Between a robot's turning arm and the hub below it there is an open gap. Close it with a ring under the arm that turns with it, doesn't rub, and also ends the arm's swing.

Datum: the arm's underside and the shoulder axis, angles from the arm's length. The hub has a boss 108 mm across, its top 4 mm below the datum, and a rim 131 mm across, 7 mm below. The arm has an opening of 97 mm, which must stay clear to pass a 95.1 mm pulley, and four M3 screws from above on a 122 mm circle, from 45°. Three more M3 threads go right through the arm at radius 63.8 mm, at 90, 180 and 270°; the ring must leave their lower ends open.

A pin on the hub, with a soft sleeve of 8 mm, stands at radius 50 and reaches 0.5 mm below the datum. Seen from the arm it travels from 180° to 305°. The drive can push with 18 N m. Clean room, 200 a year.

The ring makes a stepped gap with the hub. It is 135 mm across and 6.3 mm high, so its rim ends 0.7 mm above the hub's rim. Its 110 mm bore passes the 108 mm boss with 1 mm all round. Above the boss a 3.3 mm flange reaches in to 97 mm, again 0.7 mm clear, except along the stop's arc. Particles would have to turn two corners.

The same flange is the stop. An arc 11 mm wide at radius 50 is cut out of it from 180° to 305°. Its ends meet the 8 mm sleeve 1.5 mm late, about 1.7° past the working range. The drive's steady push on the stop is 18 / 0.05 = 360 N; a blow at speed is harder, and isn't worked out here.

The arc takes away the flange's whole width over about 130°. There the gap is 4 mm above the boss and 1.5 mm round it, so only the 0.7 mm under the rim is still narrow.

It is turned from 6061 tube, then slotted and tapped with four M3 threads, and anodised. Three 7 mm notches are cut into the rim at 90, 180 and 270°, under the arm's three open threads.

CAD program (FreeCAD, mm):

```python
"""Skirt ring."""

import math
import FreeCAD as App
import Part
from FreeCAD import Vector

BREAK = 0.3  # lead-in on turned edges
REACH_RANGE = (-125, 0)
HUB_TOP = 608
SHOULDER_Z = 611
SKIRT_D, SKIRT_H, SKIRT_NOTCH = 135, 6.3, 7
SKIRT_BORE, SKIRT_CIRCLE = 110, 122
SHOULDER_OPENING = 97
REACH_STOP_R = 50
REACH_STOP_ANGLE = 180
REACH_SLOT_W = 11
SHOULDER_R = 68
SCREW_INSET = 4.2
ARM_TOP_ANGLES = (90, 180, 270)
UP = Vector(0, 0, 1)


def polar(r, angle):
    return Vector(r * math.cos(math.radians(angle)), r * math.sin(math.radians(angle)), 0)


def ring(circle, count, start=0.0):
    return [polar(circle / 2, start + 360 * k / count) for k in range(count)]


def turned(*steps, edge=BREAK):
    """Half section through (diameter, z) corners, anticlockwise, with its square outside corners broken."""
    points, out = [Vector(d / 2, 0, z) for d, z in steps], []
    for a, p, b in zip(points[-1:] + points, points, points[1:] + points[:1]):
        u, v = p - a, b - p
        shortest = min(u.Length, v.Length)
        u.normalize()
        v.normalize()
        broken = edge and p.x > 0 and v.cross(u).y > 0.99 and shortest > 3 * edge
        out += [p - u * edge, p + v * edge] if broken else [p]
    return Part.Face(Part.makePolygon(out + out[:1]))


def straight_slot(r, angle):
    """Radial slot with round ends; the inner one is centred under a thread in the arm, SCREW_INSET inside radius r."""
    a, b, w = r - SCREW_INSET, r + SCREW_INSET, SKIRT_NOTCH / 2
    outline = Part.Wire([
        Part.LineSegment(Vector(a, -w, 0), Vector(b, -w, 0)).toShape(),
        Part.Arc(Vector(b, -w, 0), Vector(b + w, 0, 0), Vector(b, w, 0)).toShape(),
        Part.LineSegment(Vector(b, w, 0), Vector(a, w, 0)).toShape(),
        Part.Arc(Vector(a, w, 0), Vector(a - w, 0, 0), Vector(a, -w, 0)).toShape(),
    ])
    return Part.Face(outline).extrude(UP * SKIRT_H).rotated(Vector(0, 0, 0), UP, angle)


def arc_slot(r, start, end, width):
    """Slot with round ends along an arc about the axis."""
    w, middle = width / 2, (start + end) / 2
    outline = Part.Wire([
        Part.Arc(polar(r + w, start), polar(r + w, middle), polar(r + w, end)).toShape(),
        Part.Arc(polar(r + w, end), polar(r, end) + polar(w, end + 90), polar(r - w, end)).toShape(),
        Part.Arc(polar(r - w, end), polar(r - w, middle), polar(r - w, start)).toShape(),
        Part.Arc(polar(r - w, start), polar(r, start) + polar(w, start - 90), polar(r + w, start)).toShape(),
    ])
    return Part.Face(outline).extrude(UP * SKIRT_H)


SKIRT_HOLES = ring(SKIRT_CIRCLE, 4, 45)


def make_skirt_ring():
    """Turns with the upper arm round the hub plate's boss.

    z = 0 is the ring's underside; the arm's underside, the brief's datum, lies at z = SKIRT_H.
    HUB_TOP (the hub's rim) and SHOULDER_Z (the boss's top) are heights above the robot's base; only their difference counts here."""
    step = SHOULDER_Z - HUB_TOP
    profile = turned((SKIRT_BORE, 0), (SKIRT_D, 0), (SKIRT_D, SKIRT_H), (SHOULDER_OPENING, SKIRT_H), (SHOULDER_OPENING, step), (SKIRT_BORE, step))
    skirt = profile.revolve(Vector(0, 0, 0), UP, 360)
    cuts = [straight_slot(SHOULDER_R, angle) for angle in ARM_TOP_ANGLES]
    # The ends of this slot meet the hub's stop pin just past the reach's range
    cuts.append(arc_slot(REACH_STOP_R, REACH_STOP_ANGLE - REACH_RANGE[1], REACH_STOP_ANGLE - REACH_RANGE[0], REACH_SLOT_W))
    cuts += [Part.makeCylinder(3 / 2, SKIRT_H, p, UP) for p in SKIRT_HOLES]
    return skirt.cut(cuts).removeSplitter()


result = make_skirt_ring()
Part.show(result)
```
